A machine's working floor hides a moving table's drive from fingers and falling solder; the table's 4 mm web passes through it and travels from y 119 to 631. Positions are in mm from the machine's centreline (x) and front face (y). M5 posts carry the floor at (±165, 60), (±100, 362) and (±100, 680), plain rests at (±340, 70) and (±100, 520). Side strips take M5 screws at x ±389, y 163, 343, 485 and 665, and 16 mm start buttons stand at (±268, 70). It must go in and out past light curtains that reach in to x ±392 as far back as y 135, and round bridge posts at x ±355 to ±395, y 692 to 752. A lift-out hatch 300 wide fills the front back to y 345, and another piece of floor starts at y 754.5. Moving parts pass 2.25 mm below the post tops and 5 mm above them. A fixed gutter under the web's path catches what falls past the web. The floor bears only a resting hand; 40 a year.

The floor has 7.25 mm between moving parts, so it is a flat sheet: 2 mm steel, laser-cut and powder-coated, with 2.25 mm free below and 3 mm above. It measures 798 × 711.5 mm.

The slot is 6 mm wide. That leaves the web 1 mm to each side and is too narrow for a finger, but not for its tip: ISO 13857 reckons with 10 mm of fingertip in a slot this wide, and the web runs in it. So the slot alone is no guard; the light curtains and the door switches must stop the table before a hand gets to it. While the table stands out through the light curtains it breaks their lowest beam itself, so then it may run only as long as both start buttons are held. The slot ends at y 636, 5 mm past the web's last position. Together with the front notch for the hatch it splits the sheet into two wings that join only behind it, so the posts and rests at x ±100 hold both edges.

The notches round the bridge posts clear them by 2 mm and are open at the side and back, so the sheet isn't trapped by them. The front corners are cut back to x ±390 as far as y 137, 2 mm clear of the light curtains. Post and strip holes are 5.5 mm, the button holes 16.3 mm.

The model, in CadQuery:

```python
"""Deck."""

import cadquery as cq


def both(size, middle=0):
    return (middle - size, middle + size)


def grid(firsts, seconds):
    return [(a, b) for a in firsts for b in seconds]


CLEAR = {3: 3.4, 4: 4.5, 5: 5.5, 6: 6.6, 8: 9}
WIDTH = 900
SIDE_X = WIDTH / 2
DECK_T, DECK_X, DECK_YS = 2, 399, (42, 858)
STRIP_YS = (253, 575)
STRIP_SCREW_X, STRIP_SCREW_YS = 389, both(90)
START_AT = grid(both(268), (70,))
TRANSFORMER_AT = (115, 806)
TRANSFORMER_EAR = 177
HATCH_X = 150
HATCH_END = 345
DECK_POSTS = grid(both(165), (60,)) + grid(both(100), (362, 680)) + grid((-210,), (775, 835))
DECK_NOTCH = (390, 137)  # the deck lifts past the light curtain
BEAM_Y = 667
BEAM_T = 25
COLUMN_X, COLUMN_W, COLUMN_D = 375, 40, 60
COLUMN_Y = BEAM_Y + BEAM_T + COLUMN_D / 2
DECK_SEAM_Y = COLUMN_Y + COLUMN_D / 2 + 2  # the deck before it lifts out with the bridge in place
Y_TRAVEL = 350
OVERRUN = 5
BUFFER_STROKE = 10  # the table's end buffers give by up to this much more
TABLE_Y = 200
Y_MID = TABLE_Y + Y_TRAVEL / 2
RISER = (82, 132)
RISER_WEB = 4
DECK_SLOT = (RISER_WEB + 2, Y_TRAVEL + RISER[1] + 2 * (OVERRUN + BUFFER_STROKE + 5))  # too narrow for a finger, though not for its tip


def moved(points, by):
    return [(a + by[0], b + by[1]) for a, b in points]


def each(middles, points):
    return [p for middle in middles for p in moved(points, middle)]


def rounded(size, radius, middles):
    return cq.Workplane("XY").pushPoints(middles).rect(*size).extrude(DECK_T).edges("|Z").fillet(radius)


STRIP_SCREWS = each(grid(both(STRIP_SCREW_X), STRIP_YS), grid((0,), STRIP_SCREW_YS))
TRANSFORMER_SCREWS = moved(grid(both(TRANSFORMER_EAR), both(28)), TRANSFORMER_AT)
DECK_SCREWS = DECK_POSTS + STRIP_SCREWS + TRANSFORMER_SCREWS


def deck_sheet(y0, y1):
    return (
        cq.Workplane("XY")
        .moveTo(0, (y0 + y1) / 2)
        .rect(2 * DECK_X, y1 - y0)
        .extrude(DECK_T)
        .pushPoints([p for p in DECK_SCREWS if y0 < p[1] < y1])
        .circle(CLEAR[5] / 2)
        .cutBlind(DECK_T)
    )


columns = (
    cq.Workplane("XY")
    .pushPoints(grid(both(COLUMN_X + 5), (COLUMN_Y,)))
    .rect(COLUMN_W + 14, COLUMN_D + 4)
    .extrude(DECK_T)
)
notches = rounded((2 * (SIDE_X - DECK_NOTCH[0]), 2 * DECK_NOTCH[1]), 2, grid(both(SIDE_X), (0,)))
hatch = rounded((2 * HATCH_X + 1, 2 * HATCH_END + 1), 4.5, [(0, 0)])
slot = cq.Workplane("XY").moveTo(0, Y_MID).slot2D(DECK_SLOT[1], DECK_SLOT[0], 90).extrude(DECK_T)
starts = cq.Workplane("XY").pushPoints(START_AT).circle(16.3 / 2).extrude(DECK_T)

deck = (
    deck_sheet(DECK_YS[0], DECK_SEAM_Y - 0.5)
    .cut(columns)
    .cut(notches)
    .cut(hatch)
    .cut(slot)
    .cut(starts)
)

result = deck
```
